Please design the lid that shuts a pool robot's jet outlet. When its pump runs outward, the jet of 8 N must throw it open. When the pump reverses, up to 3.5 kPa of suction must close it and not leak much. Nothing else moves it.

Datum is the centre of the outlet's rim. The opening is 53 mm across inside and 59 mm outside, and faces 27 degrees above level. A 2 mm steel pin crosses the top, 23 mm above the centre and 2.4 mm behind the rim. Around it the rim has a notch 20.5 mm wide, with a flat floor 5.2 mm behind the rim. The lid should open 90 degrees and no further.

It works in chlorinated water and dries in the sun. Two per robot make 40,000 a year.

A flat disc on the rim is enough of a seal here. It is 55 mm across, so it overlaps the opening by about 1 mm, except at the top. There it is cut off straight beside the hinge, which leaves small gaps, and I accept that leak. The disc is 2.2 mm thick. Suction bends it with less than 1 MPa.

ASA stands sun and chlorine. It is barely heavier than water: the disc's 5 cm³ weigh about 0.004 N when sunk. Its weight only starts it closing, and the suction does the work. The hinge must therefore run very freely, so its hole is 2.2 mm on the 2 mm pin.

The hinge is a knuckle 20 mm wide and 4.8 mm across, behind the disc's face. Beyond the pin a short heel sticks out 2.8 mm. The notch's floor is also 2.8 mm from the pin, so the heel lands on it when the lid stands at 90 degrees.

One moulding does it, with two side pins that meet in the knuckle to form the hole.

The model, in CadQuery:

```python
"""Outlet flap. On the mouth's plane. Its heel meets the floor of the notch when it is open."""

import math
import cadquery as cq

PIN_HOLE_D = 2.1
FLAP_R, FLAP_T, FLAP_PIN, KNUCKLE_W, KNUCKLE_R, FLAP_OPEN = 27.5, 2.2, (23, -2.4), 20, 2.4, 90


def sin(angle):
    return math.sin(math.radians(angle))


def cos(angle):
    return math.cos(math.radians(angle))


NOTCH_DEPTH = 5.2

v, w = FLAP_PIN
heel = (NOTCH_DEPTH + w + (FLAP_T - w - 1.6) * cos(FLAP_OPEN)) / sin(FLAP_OPEN)

beyond = (
    cq.Workplane("XY")
    .box(2 * FLAP_R + 2, FLAP_R, FLAP_T + 2, centered=(True, False, False))
    .translate((0, v - KNUCKLE_R - 0.1, -1))
)
knuckle = cq.Workplane("YZ").center(v, w).circle(KNUCKLE_R).extrude(KNUCKLE_W / 2, both=True)
web = (
    cq.Workplane("YZ")
    .polyline([
        (v - KNUCKLE_R, w),
        (v + KNUCKLE_R, w),
        (v + heel, FLAP_T - 1.6),
        (v + heel - 0.05, FLAP_T),
        (v - KNUCKLE_R - 1, FLAP_T),
        (v - KNUCKLE_R - 1, 0),
    ])
    .close()
    .extrude(KNUCKLE_W / 2, both=True)
)
pin_hole = cq.Workplane("YZ").center(v, w).circle(PIN_HOLE_D / 2 + 0.05).extrude(KNUCKLE_W, both=True)

flap = (
    cq.Workplane("XY")
    .circle(FLAP_R)
    .extrude(FLAP_T)
    .faces(">Z")
    .edges()
    .fillet(1.2)
    .cut(beyond)
    .union(web.union(knuckle))
    .cut(pin_hole)
)

result = flap
```
